- A rigid carriage runs between two parallel rails, on one guide block at each side. This part takes up the width that is left over at one side, so that tightening the screws does not strain the blocks.
- The gap is measured on each machine and lies between 0 and 1 mm.
- On one side is the guide block's steel mounting face, 40 mm along the rail by 52 mm across, with four M5 threads at 26 × 41 mm, centred.
- On the other side is the carriage's aluminium cheek, with a flat-bottomed recess of 44 × 56 mm on the same centre. Its corners have a 4.5 mm radius.
- Four M5 screws pass through the cheek into the block and clamp everything.
- Cleanroom, dry; 40 machines a year, one place in each.

Since the gap differs from machine to machine, I want a flat piece whose thickness can change while its outline stays. Laser-cut 304 stainless sheet gives that: the same outline can be cut from any gauge. The nominal thickness is 0.5 mm, the middle of the 0 to 1 mm range.

The outline is 40 × 52 mm, so the block's whole mounting face is backed and cannot rock. It leaves 2 mm all round in the recess, and its 2 mm corner radii clear the recess's corners. Four 5.5 mm holes at 26 × 41 mm pass the M5 screws, which also keep the shim in place. Open slots would let it slide in with the screws loose, but they would take away support beside the screws.

A burr would tilt the block, so the piece is tumbled after cutting. Passivating adds no thickness.

The model, in FreeCAD:

```python
"""Block shim."""

import FreeCAD as App
import Part
from FreeCAD import Vector

BOTH = (-1, 1)  # left, right
BLOCK_FLANGE = (52, 7)
BLOCK_STEEL = 40
BLOCK_HOLES = (26, 41)
BLOCK_SHIM = 0.5  # chosen from 0 to 1 at assembly, so that the carriage fits between the rails


def corners(size, inset):
    return [(i * (size[0] / 2 - inset), j * (size[1] / 2 - inset)) for i in BOTH for j in BOTH]


CLEARANCE = {2: 2.4, 2.5: 2.9, 3: 3.4, 4: 4.5, 5: 5.5, 6: 6.6}

size = (BLOCK_STEEL, BLOCK_FLANGE[0])
t = BLOCK_SHIM
r = 2
holes = corners(BLOCK_HOLES, 0)
d = CLEARANCE[5]

p = Part.makeBox(size[0], size[1], t, Vector(-size[0] / 2, -size[1] / 2, 0))
p = p.makeFillet(r, [e for e in p.Edges if e.BoundBox.ZLength > t / 2])
for x, y in holes:
    p = p.cut(Part.makeCylinder(d / 2, t + 2, Vector(x, y, -1)))

result = p
Part.show(result)
```
